- Lower hull of a swimming toy; carries all its insides. 1,000,000 a year; 10 kPa of water.
- Datum: underside; X nose, Y left, Z up, mm.
- Shell: seam 43.6 × 36.8 at z 12.1.
- Flipper hinges: (14.8, ±13.4, 6.1), shafts 35° ahead of abeam. Each has a 6.3 seal for a 6 bore, mouth 3 outboard; a fork 7.8 high on a 1.4 trunnion, 45 N sideways; a coil holder 9 × 2.5, 8 inboard, swinging ±12° between two 5 × 2 magnets.
- Retainer: underside z 10.9, 1.1 thick, hole 1.5 at (6, 0), a lug 6.2 wide over each hinge.
- Board: underside z 12.6, holes 1.5 at (−1.6, 6.4), (−5, −6.4); two water sensors press down on it at (−9.2, ±4.7).
- LR44 cells: (−4, ±6.5), z 3.4–8.8; contact lugs at x 1.55.
- Door: 2.4 thick, end radius 8.2, O-ring 1; screws 1.7 × 8 at x 6, −14.
- Steel balls: 5.5, at (−14.2, ±5.1, 6.4).
- Head: flange radius 3.6, x 21.6–25, axis z 7.5; post hole 2.1 at x 23.4.
- Rear flippers: underside z 9.4, holes 1.5 at (−24.5, ±2).

One piece has to position the hinges, magnets, cells and board, so everything grows from one injection moulding. ABS moulds crisply and can be welded to the shell. The wall is 1.3 mm.

The battery well is a closed box that opens only downwards, which keeps the cells' water out of the drive. Only the contacts' slots pierce its roof, and glue seals them.

Two shoulders bulge out round the hinges, so that each seal gets an unbroken ring of wall. Their bores are drilled and reamed after moulding, because a parting line across a bore would leak. Each shoulder's floor holds the lower bearing, 1.6 mm for the 1.4 mm trunnion.

Each magnet stands in a cradle behind a 0.4 mm lip, and the holder stops against that lip instead of the magnet. Under each coil the floor is sunk by 0.3 mm, which leaves the holder 0.6 mm of air.

The head's slot and the rear flippers' shelf lie outside the sealed room, so tearing off the head or a rear flipper doesn't open it.

CAD program (CadQuery, mm):

```python
"""Belly."""

import math
import cadquery as cq

WALL = 1.3
DRAFT = 1
RIM_Z = 11.5  # underside of the shell's rim
SENSOR_X = -9.2
SENSOR_Y = 4.7
SEAM_Z = 12.1
RIDGE_H = 0.3
LEDGE_TOP = RIM_Z - RIDGE_H - 0.1  # collar and tail shelf end here, so that the shell can sink as its ridge melts
BELLY_OUTLINE = [(-22.3, 0), (-21.5, 3.6), (-19.4, 7.2), (-16, 11.3), (-11.9, 14.9), (-7.5, 17.2), (-2, 18.3), (4, 18.4), (10, 17.5), (15.2, 15.1), (18.8, 11.2), (20.7, 6.3), (21.3, 0)]
BELLY_HALF = (21.8, 18.4)
BELLY_LEVELS = [(0, 4.6, 2.3, 0), (0.6, 3.8, 1.8, 45), (1.8, 3.1, 1.4, 65), (4, 2.2, 1, 75), (7.5, 1.1, 0.5, 77), (10.4, 0.2, 0.1, 80), (SEAM_Z, 0, 0, 88)]  # z, inset at the ends and at the sides, slope of the wall
PLASTRON_LINES = [((9.8, 0), (15.8, 0)), ((11, 0), (12.6, 10.5)), ((5.4, 5), (6.6, 14.2))]  # grooves between the belly's plates
PLASTRON_W, PLASTRON_DEPTH = 0.7, 0.2
PIVOT_X, PIVOT_Y, PIVOT_Z, SHAFT_ANGLE = 14.8, 13.4, 6.1, 35  # the shaft points 35 degrees ahead of abeam
STROKE = 12  # degrees each way
ARM = 8  # pivot to the middle of the coil
HOLDER_T = 2.5
FORK_HALF = 3.9
TRUNNION_L = 1.3
BEARING_D = 1.6
FORK_LIFT = 0.15
SUMP_D, SUMP_DEPTH = 6.6, 0.3  # room for each coil holder in the floor and in the retainer
MAGNET_D, MAGNET_T, MAGNET_PLAY = 5, 2, 0.1  # grade N42; the two of a drive turn like poles to their coil
STOP_LIP, CRADLE_WALL, CRADLE_TOP = 0.4, 1, 7.6  # a lip keeps each magnet in its cradle
SEAT_D, SEAT_IN, SEAT_OUT, SEAT_DEPTH, SEAT_LEAD_IN = 6, 1.5, 3, 2, 0.3  # an unbroken bore, drilled and reamed through the shoulder's wall
SHOULDER_R, SHOULDER_Z, SHOULDER_IN, SHOULDER_OUT = 4.2, 4.3, -5, 2.95
ROOM_HALF, ROOM_IN, LUG_HALF, LUG_PLAY = 2.6, -3.4, 3.1, 0.05  # the fork's room in a shoulder, and the retainer's lug that closes it
RETAINER_Z = 10.9
RETAINER_T = 1.1
NECK_Z, COLLAR_R, COLLAR_X = 7.5, 4.7, (17, 26.1)
FLANGE_R, FLANGE_X, THROAT_R, NECK_PLAY = 3.6, (21.6, 25), 2.6, 0.05
NECK_POST_X, NECK_POST_D, NECK_POST_TOP = 23.4, 2, 12.1  # rises from the collar through the flange into the shell
SHELF_Z, SHELF_HALF, SHELF_X = 9.4, 3.6, (-22.6, -26.2)
TAIL_PEG_AT = (-24.5, 2)
TAIL_PEG_D = 1.7
CELL_H = 5.4
WELL_X, CELL_Y, WELL_R, WELL_WALL, WELL_DRAFT = -4, 6.5, 6, 1.1, 1.2  # pockets for IEC LR44
DOOR_R, DOOR_T, DOOR_FLOOR, DOOR_PLAY, EAR_R = 8.2, 2.4, 1.8, 0.15, 2.7
GLAND_DEPTH = 0.75
GLAND_W = 1.35
SPIGOT_R = 6.5
WEIGHT_T = 0.8
BALL_D, BALL_AT, BALL_Z, BALL_PLAY = 5.5, (-14.2, 5.1), 6.4, 0.05  # two steel balls in the stern sink the tail, and with it the sensors
LINK_T = 0.3
DIMPLE_H = 0.5
SCREW_X = 10
SCREW_D = 1.7
SCREW_L = 8
SCREW_SEAT_Z = 1.45
SCREW_PILOT = 1.35
SCREW_BOSS_D = 3.8
SCREW_RELIEF_D, SCREW_RELIEF_L = 2, 3.2  # in it the thread runs free of its boss without lifting the door
CONTACT_T = 0.1
LUG_SLOT = (0.9, 1.2)
CONTACT_X, CONTACT_ROOM = 4.9, 1  # the toe presses within 1 of the cell's middle
MARK_L, MARK_W, MARK_H, MARK_AT = 2.4, 0.7, 0.8, 3.9  # + or - on both sides of each contact; they stop a cell before the leaf takes a set
GLAND_Z = DOOR_T + GLAND_DEPTH
LINK_Z = DOOR_FLOOR + WEIGHT_T
CELL_Z = LINK_Z + LINK_T + DIMPLE_H
ROOF_Z = CELL_Z + CELL_H + CONTACT_ROOM
PILOT_END = SCREW_SEAT_Z + SCREW_L + 0.6
WELL_CAP = [(0, 9.5), (3, 9.4), (4.2, 8.6), (4.9, 7.4)]  # z, radius of the wall over the door
BOARD_Z = 12.6
POST_D = 2.4
PEG_D = 1.3
BOARD_PEGS_AT = [(-1.6, 6.4), (-5, -6.4)]
SIDES = (1, -1)  # left, right


def hinge_frame(side):
    """Origin at the pivot, Z out along the shaft, Y up."""
    angle = math.radians(SHAFT_ANGLE)
    out = cq.Vector(math.sin(angle), side * math.cos(angle), 0)
    return cq.Plane(cq.Vector(PIVOT_X, side * PIVOT_Y, PIVOT_Z), cq.Vector(0, 0, 1).cross(out), out)


def stop_frame(side, end):
    """The face that the coil holder meets at one end of its stroke: Z into the magnet, Y up."""
    swung = cq.Location(hinge_frame(side)) * cq.Location((0, 0, 0), (0, 1, 0), -end * STROKE)
    return cq.Plane(swung * cq.Location((end * HOLDER_T / 2, 0, -ARM), (0, 1, 0), end * 90))


def shifted(frame, distance):
    """The frame, moved along its Z."""
    return cq.Plane(frame.origin + frame.zDir * distance, frame.xDir, frame.zDir)


def level(frame, z):
    """The level plane at height z under an upright frame: X as the frame's, Y against its Z."""
    return cq.Plane(cq.Vector(frame.origin.x, frame.origin.y, z), frame.xDir, cq.Vector(0, 0, 1))


NECK_FRAME = cq.Plane(cq.Vector(0, 0, NECK_Z), cq.Vector(0, 1, 0), cq.Vector(1, 0, 0))
STOPS = [stop_frame(side, end) for side in SIDES for end in (1, -1)]
COILS_AT = [shifted(hinge_frame(side), -ARM).origin.toTuple()[:2] for side in SIDES]
SCREWS_AT = [(WELL_X + way * SCREW_X, 0) for way in (1, -1)]


def pair(x, y):
    return [(x, y), (x, -y)]


def all_round(half):
    """A closed outline from its left half, which begins and ends on the centre line."""
    return [*half, *((x, -y) for x, y in half[-2:0:-1])]


def eased(rows, steps=2):
    """Rows with more of them between, on smooth curves through the given ones."""
    ends = [[2 * a - b for a, b in zip(*rows[:2])], *rows, [2 * a - b for b, a in zip(*rows[-2:])]]
    curve = lambda t, a, b, c, d: b + t * (c - a + t * (2 * a - 5 * b + 4 * c - d + t * (3 * (b - c) + d - a))) / 2
    return [*([curve(i / steps, *v) for v in zip(*ends[k:k + 4])] for k in range(len(rows) - 1) for i in range(steps)), list(rows[-1])]


def loop(points):
    return cq.Wire.assembleEdges([cq.Edge.makeSpline([cq.Vector(*p) for p in points], periodic=True)])


def splay(height, draft=DRAFT):
    """How far a drafted wall leans out over a height."""
    return abs(height) * math.tan(math.radians(draft))


def cones(points, z, radius, end, end_radius):
    """Upright cones from height z to height end."""
    cone = cq.Solid.makeCone(radius, end_radius, abs(end - z), cq.Vector(0, 0, 0), cq.Vector(0, 0, 1 if end > z else -1))
    return cq.Workplane(origin=(0, 0, z)).pushPoints(points).eachpoint(lambda loc: cone.moved(loc), True)


def drafted_rounds(points, z, radius, end, draft=DRAFT):
    """Round posts or holes that widen by their draft from height z to height end."""
    return cones(points, z, radius, end, radius + splay(end - z, draft))


def drafted_block(base, width, depth, height, draft):
    """A block on a workplane that widens by its draft over its height."""
    wider = 2 * splay(height, draft)
    return base.rect(width, depth).workplane(offset=height).rect(width + wider, depth + wider).loft(ruled=True)


def stadium(radius, z=0):
    """The outline round both cells."""
    return cq.Workplane(origin=(WELL_X, 0, z)).slot2D(2 * CELL_Y + 2 * radius, 2 * radius, 90).val()


def door_outline(play=0, z=0):
    side, ear, corner = DOOR_R + play, EAR_R + play, 1 - play
    return (
        cq.Workplane(origin=(WELL_X, 0, z))
        .moveTo(side, CELL_Y)
        .threePointArc((0, CELL_Y + side), (-side, CELL_Y))
        .lineTo(-side, ear + corner)
        .tangentArcPoint((-side - corner, ear), relative=False)
        .lineTo(-SCREW_X, ear)
        .threePointArc((-SCREW_X - ear, 0), (-SCREW_X, -ear))
        .lineTo(-side - corner, -ear)
        .tangentArcPoint((-side, -ear - corner), relative=False)
        .lineTo(-side, -CELL_Y)
        .threePointArc((0, -CELL_Y - side), (side, -CELL_Y))
        .lineTo(side, -ear - corner)
        .tangentArcPoint((side + corner, -ear), relative=False)
        .lineTo(SCREW_X, -ear)
        .threePointArc((SCREW_X + ear, 0), (SCREW_X, ear))
        .lineTo(side + corner, ear)
        .tangentArcPoint((side, ear + corner), relative=False)
        .close()
        .val()
    )


def u_block(frame, radius, top, start, end):
    """A block with a round bottom about the frame's Z, from start to end along it, that widens by its draft up to the height top."""
    rise, lean = top - frame.origin.z, math.radians(DRAFT)
    foot = (radius * math.cos(lean), -radius * math.sin(lean))
    head = (foot[0] + (rise - foot[1]) * math.tan(lean), rise)
    block = (
        cq.Workplane(shifted(frame, start - 1))
        .moveTo(*foot)
        .lineTo(*head)
        .lineTo(-head[0], rise)
        .lineTo(-foot[0], foot[1])
        .threePointArc((0, -radius), foot)
        .close()
        .extrude(end - start + 2)
    )
    low, high, slope = -radius - 1, rise + 1, math.tan(math.radians(DRAFT * 0.6))
    side_view = (
        cq.Workplane(cq.Plane(frame.origin, frame.zDir, frame.xDir * -1))
        .polyline([(start - low * slope, low), (end + low * slope, low), (end + high * slope, high), (start - high * slope, high)])
        .close()
        .extrude(2 * radius, both=True)
    )
    return block.intersect(side_view)


def belly_section(z, ends=0, sides=0):
    return loop([(x * (1 - ends / BELLY_HALF[0]), y * (1 - sides / BELLY_HALF[1]), z) for x, y in all_round(BELLY_OUTLINE)])


def belly_sections(wall=0):
    """The belly's skin, or with a wall the room inside it, which is open at the top."""
    rows = [(z + wall * math.cos(math.radians(slope)), *(inset + wall * math.sin(math.radians(max(slope, 25))) for inset in insets)) for z, *insets, slope in BELLY_LEVELS]
    return [belly_section(*row) for row in eased(rows)]


def shoulder(side):
    """The bulge that holds a flipper's hinge."""
    frame = hinge_frame(side)
    middle = cq.Vector(frame.origin.x, frame.origin.y, SHOULDER_Z)
    return u_block(cq.Plane(middle, frame.xDir, frame.zDir), SHOULDER_R, SEAM_Z, SHOULDER_IN, SHOULDER_OUT)


def seal_seat():
    """The bore for a seal in its hinge's frame, with the lead-in and the drill's point."""
    bore, end = SEAT_D / 2, SEAT_OUT - SEAT_DEPTH
    return (
        cq.Workplane("XZ")
        .polyline([(0, end - bore / math.tan(math.radians(59))), (bore, end), (bore, SEAT_OUT - SEAT_LEAD_IN), (bore + 2 * SEAT_LEAD_IN, SEAT_OUT + SEAT_LEAD_IN), (0, SEAT_OUT + SEAT_LEAD_IN)])
        .close()
        .revolve(360, (0, 0, 0), (0, 1, 0))
    )


def fork_room(side):
    """The room in a shoulder: the lower bearing in its floor, a ledge for the retainer's lug at its top."""
    frame, floor = hinge_frame(side), PIVOT_Z - FORK_HALF - FORK_LIFT
    middle = shifted(frame, (ROOM_IN + SEAT_IN) / 2)
    pivot = [(frame.origin.x, frame.origin.y)]
    room = (
        drafted_block(cq.Workplane(level(middle, floor)), 2 * ROOM_HALF, SEAT_IN - ROOM_IN - 0.1, RETAINER_Z - floor, DRAFT * 0.6)
        .faces("<Z")
        .edges(cq.selectors.ParallelDirSelector(frame.zDir))
        .fillet(0.7)
    )
    lug = cq.Workplane(level(middle, RETAINER_Z)).rect(2 * (LUG_HALF + LUG_PLAY), SEAT_IN - ROOM_IN + 0.1).extrude(SEAM_Z + 1 - RETAINER_Z)
    bearing = cq.Workplane(level(frame, floor)).circle(BEARING_D / 2).extrude(-(TRUNNION_L - FORK_LIFT))
    return room.union(lug).union(bearing).union(cones(pivot, floor, BEARING_D / 2 + 0.2, floor - 0.2, BEARING_D / 2))


def neck_slot():
    """The slot in the belly's collar for the head's flange and throat."""
    top = RIM_Z + 0.3
    flange = u_block(NECK_FRAME, FLANGE_R + NECK_PLAY, top, FLANGE_X[0] - NECK_PLAY, FLANGE_X[1] + NECK_PLAY)
    return flange.union(u_block(NECK_FRAME, THROAT_R + NECK_PLAY, top, FLANGE_X[1] - 0.1, COLLAR_X[1] + 0.25))


def neck_post():
    """The post that pins the head."""
    foot, radius = NECK_Z - FLANGE_R - 0.3, NECK_POST_D / 2
    return cones([(NECK_POST_X, 0)], foot, radius + 0.05, NECK_POST_TOP, radius - 0.05).faces(">Z").edges().chamfer(0.3)


def well_room():
    """All that is open from below: the door's recess, the gland, the cell pockets, the pilot holes, the slots for the contacts and the polarity marks."""
    recess = cq.Solid.makeLoft([door_outline(DOOR_PLAY, DOOR_T), door_outline(DOOR_PLAY + splay(DOOR_T + 1, WELL_DRAFT), -1)], True)
    gland_r, spigot_r, pocket_end = SPIGOT_R + GLAND_W, WELL_R + 0.15, CELL_Z + 0.1
    gland = cq.Solid.makeLoft([stadium(gland_r, GLAND_Z), stadium(gland_r + splay(GLAND_DEPTH, WELL_DRAFT), DOOR_T)], True)
    passage = cq.Solid.makeLoft([stadium(spigot_r, GLAND_Z), stadium(spigot_r - splay(pocket_end - GLAND_Z, WELL_DRAFT), pocket_end)], True)
    well = (
        cq.Workplane(obj=recess)
        .union(cq.Workplane(obj=gland))
        .union(cq.Workplane(obj=passage))
        .union(drafted_rounds(pair(WELL_X, CELL_Y), ROOF_Z, WELL_R - 0.1, GLAND_Z, WELL_DRAFT))
    )
    relief_end = DOOR_T + SCREW_RELIEF_L
    for z, radius, end in ((DOOR_T, SCREW_RELIEF_D / 2, relief_end), (relief_end, SCREW_PILOT / 2 + 0.04, PILOT_END)):
        well = well.union(drafted_rounds(SCREWS_AT, z, radius, end, -DRAFT))
    well = well.union(cones(SCREWS_AT, relief_end, SCREW_D / 2 + 0.05, relief_end + 0.25, SCREW_PILOT / 2))
    for side in SIDES:
        slot_at = cq.Workplane(origin=(WELL_X + CONTACT_X + LUG_SLOT[0] / 2, side * CELL_Y, ROOF_Z - CONTACT_T))
        well = well.union(drafted_block(slot_at, *LUG_SLOT, CONTACT_T + WELL_WALL, -WELL_DRAFT))
        # plus in the left pocket, minus in the right
        marks = cq.Workplane(origin=(0, 0, ROOF_Z)).pushPoints([(WELL_X, side * CELL_Y + way * MARK_AT) for way in (1, -1)])
        well = well.cut(marks.rect(MARK_L, MARK_W).extrude(-MARK_H))
        if side > 0:
            uprights = cq.Workplane(origin=(0, 0, ROOF_Z)).pushPoints([(WELL_X, side * CELL_Y + way * MARK_AT) for way in (1, -1)])
            well = well.cut(uprights.rect(MARK_W, MARK_L).extrude(-MARK_H))
    return well


def belly_fittings():
    """What stands on the belly's floor: the battery well, the screws' bosses, the balls' cups and the magnets' cradles."""
    roof_top, seat = ROOF_Z + WELL_WALL, BALL_D / 2 + BALL_PLAY
    lean, halfway = math.radians(DRAFT), math.radians((90 + DRAFT) / 2)
    brim = (seat * math.cos(lean), BALL_Z - seat * math.sin(lean))
    mouth = (brim[0] + BALL_D * math.sin(lean), brim[1] + BALL_D * math.cos(lean))
    hollow = (
        cq.Workplane("XZ")
        .moveTo(0, BALL_Z - seat)
        .threePointArc((seat * math.cos(halfway), BALL_Z - seat * math.sin(halfway)), brim)
        .lineTo(*mouth)
        .lineTo(0, mouth[1])
        .close()
        .revolve(360, (0, 0, 0), (0, 1, 0))
    )
    fittings = cq.Workplane(obj=cq.Solid.makeLoft([stadium(radius, z) for z, radius in WELL_CAP], True))
    fittings = fittings.union(drafted_rounds(pair(WELL_X, CELL_Y), roof_top, WELL_R + WELL_WALL - 0.1, 1))
    for top, radius in ((DOOR_T + 1, EAR_R + DOOR_PLAY + 1), (RETAINER_Z, SCREW_BOSS_D / 2)):
        fittings = fittings.union(drafted_rounds(SCREWS_AT, top, radius, 0))
    fittings = fittings.union(drafted_rounds(pair(*BALL_AT), CRADLE_TOP, seat + CRADLE_WALL, 0))
    for x, y in pair(*BALL_AT):
        fittings = fittings.cut(hollow.translate((x, y, 0)))
    depth = STOP_LIP + MAGNET_T + 2 * MAGNET_PLAY + CRADLE_WALL
    for stop in STOPS:
        base = cq.Workplane(level(shifted(stop, depth / 2 + 0.07), CRADLE_TOP))
        fittings = (
            fittings.union(drafted_block(base, MAGNET_D + 2 * (MAGNET_PLAY + CRADLE_WALL), depth, -CRADLE_TOP, DRAFT * 0.6))
            .cut(u_block(stop, MAGNET_D / 2 + MAGNET_PLAY, CRADLE_TOP + 1, STOP_LIP, STOP_LIP + MAGNET_T + 2 * MAGNET_PLAY))
            .cut(u_block(stop, MAGNET_D / 2 - STOP_LIP, CRADLE_TOP + 1, -0.1, 1))
        )
    return fittings


def tail_shelf():
    """The ledge on which the yoke of the rear flippers lies."""
    wall, edge, root = *SHELF_X, SHELF_X[0] + 3.5
    thickness = WALL + 0.3
    inset = splay(thickness, 2 * DRAFT)
    plan = cq.Sketch().rect(root - edge, 2 * SHELF_HALF).vertices("<X").fillet(1.5)
    underside = cq.Sketch().rect(root - edge - 2 * inset, 2 * (SHELF_HALF - inset)).vertices("<X").fillet(1.5 - inset)
    shelf = (
        cq.Workplane(origin=((edge + root) / 2, 0, SHELF_Z))
        .placeSketch(plan, underside.moved(cq.Location(cq.Vector(0, 0, -thickness))))
        .loft()
        .faces("<Z")
        .edges("not >X")
        .fillet(0.8)
    )
    base = cq.Workplane(origin=((wall + root) / 2, 0, SHELF_Z))
    return shelf.union(drafted_block(base, root - wall, 2 * SHELF_HALF, LEDGE_TOP - SHELF_Z, -DRAFT))


def make_belly():
    sump_z = WALL - SUMP_DEPTH
    room = (
        cq.Workplane(obj=cq.Solid.makeLoft(belly_sections(WALL)))
        .union(drafted_rounds(COILS_AT, sump_z, SUMP_D / 2, sump_z + 2 * SUMP_DEPTH, 30))
        .cut(belly_fittings())
    )
    belly = cq.Workplane(obj=cq.Solid.makeLoft(belly_sections()))
    for side in SIDES:
        belly = belly.union(shoulder(side))
    belly = (
        belly.union(u_block(NECK_FRAME, COLLAR_R, LEDGE_TOP, *COLLAR_X))  # collar
        .union(tail_shelf())
        .union(cones(pair(*TAIL_PEG_AT), SHELF_Z, TAIL_PEG_D / 2 + 0.03, LEDGE_TOP, TAIL_PEG_D / 2 - 0.03))
    )
    for a, b in PLASTRON_LINES:
        angle = math.degrees(math.atan2(b[1] - a[1], b[0] - a[0]))
        for side in SIDES:
            belly = belly.cut(
                cq.Workplane(origin=((a[0] + b[0]) / 2, side * (a[1] + b[1]) / 2, 0))
                .slot2D(math.dist(a, b) + PLASTRON_W, PLASTRON_W, side * angle)
                .extrude(PLASTRON_DEPTH, both=True)
            )
    belly = (
        belly.cut(room)
        .union(drafted_rounds([*BOARD_PEGS_AT, *pair(SENSOR_X, SENSOR_Y)], BOARD_Z, POST_D / 2, ROOF_Z + WELL_WALL / 2))
        .union(cones(BOARD_PEGS_AT, BOARD_Z, PEG_D / 2 + 0.02, BOARD_Z + RETAINER_T, PEG_D / 2 - 0.02))
        .union(cones(SCREWS_AT[:1], RETAINER_Z, PEG_D / 2 + 0.02, RETAINER_Z + RETAINER_T, PEG_D / 2 - 0.02))
        .cut(well_room())
        .cut(neck_slot())
        .union(neck_post())
    )
    for side in SIDES:
        belly = belly.cut(fork_room(side))
    for side in SIDES:
        belly = belly.cut(cq.Workplane(obj=seal_seat().val().moved(cq.Location(hinge_frame(side)))))
    return belly


result = make_belly()
```
